Please design a bracket that holds the end of a 25 mm hose conduit above a moving carriage.

Datum: the carriage's flat top, midway between two M4 threads that stand 13 mm apart across the arm's width. The conduit's fitting has an M25 thread and a lock nut. Its centre belongs 139 mm up, 17 mm to the left and 3 mm behind the threads. An upright air cylinder, 27 mm across at its thickest, stands with its axis 43 mm in front of the threads. The tubes leave the conduit downwards and cross forwards to holes on the carriage's left, so that side must stay open for the lower 90 mm or so.

The conduit drags as the carriage moves. Allow 20 N in any direction at the fitting. The air is oily, and the yearly need is 300.

Two bends in one strip of 3 mm steel give a foot, a stem and a shelf. At 300 a year, laser cutting and bending needs no tool of its own. Zinc plating keeps off rust.

Foot and shelf both point backwards from the stem. The stem's front face is 23 mm ahead of the screws, which leaves 6.5 mm to the cylinder. The shelf has a 25.5 mm hole for the fitting.

The shelf is 48 mm wide, to give the fitting and its nut a seat. The stem is only 24 mm wide and stands under the shelf's right half. From 94 mm up it widens to the left along a slope. Below that the tubes pass freely.

20 N at 139 mm bends the stem with 2.8 N m. On a section of 24 x 3 mm that is 77 MPa, which soft sheet steel stands.

The model, in CadQuery:

```python
"""Conduit bracket. The brief's datum lies at (0, 67, 24); x points to the right, y backwards and z up."""

import cadquery as cq

SIDES = (-1, 1)
CLEAR = {3: 3.4, 4: 4.5, 5: 5.5, 6: 6.6, 8: 9, 10: 11, 12: 13.5}  # ISO 273 clearance holes
THICK = 3
BEND_R = 3
BLOCK_HALF = 72
CARRIAGE_H = 24
GLAND_AT, GLAND_SHELF, GLAND_STEM = (-17, 70), 163, (-12, 12, 44)
GLAND_SCREWS = [(s * 6.5, 67) for s in SIDES]
CONDUIT_D = 25

left, right, stem = GLAND_STEM
x, y = GLAND_AT
outer_r = BEND_R + THICK

# Bent sheet: foot, stem and shelf
bracket = (
    cq.Workplane("YZ", origin=(x - 19, 0, 0))
    .moveTo(BLOCK_HALF + 1, CARRIAGE_H)
    .lineTo(stem + outer_r, CARRIAGE_H)
    .tangentArcPoint((-outer_r, outer_r))
    .lineTo(stem, GLAND_SHELF - outer_r)
    .tangentArcPoint((outer_r, outer_r))
    .lineTo(y + 19, GLAND_SHELF)
    .lineTo(y + 19, GLAND_SHELF - THICK)
    .lineTo(stem + outer_r, GLAND_SHELF - THICK)
    .tangentArcPoint((-BEND_R, -BEND_R))
    .lineTo(stem + THICK, CARRIAGE_H + outer_r)
    .tangentArcPoint((BEND_R, -BEND_R))
    .lineTo(BLOCK_HALF + 1, CARRIAGE_H + THICK)
    .close()
    .extrude(right - (x - 19))
)

# The stem is narrower than the shelf
relief = (
    cq.Workplane("XZ")
    .polyline([
        (x - 20, 0),
        (left, 0),
        (left, GLAND_SHELF - 45),
        (x - 19, GLAND_SHELF - 16),
        (x - 20, GLAND_SHELF - 16),
    ])
    .close()
    .extrude(-100)
    .edges(cq.selectors.NearestToPointSelector((left, 50, GLAND_SHELF - 45)))
    .fillet(10)
)
bracket = bracket.cut(relief)

# Conduit hole in the shelf, screw holes in the foot
bracket = (
    bracket
    .copyWorkplane(cq.Workplane("XY", origin=(0, 0, GLAND_SHELF)))
    .pushPoints([GLAND_AT])
    .hole(CONDUIT_D + 0.5, THICK)
    .copyWorkplane(cq.Workplane("XY", origin=(0, 0, CARRIAGE_H + THICK)))
    .pushPoints(GLAND_SCREWS)
    .hole(CLEAR[4], THICK)
)

result = bracket
```
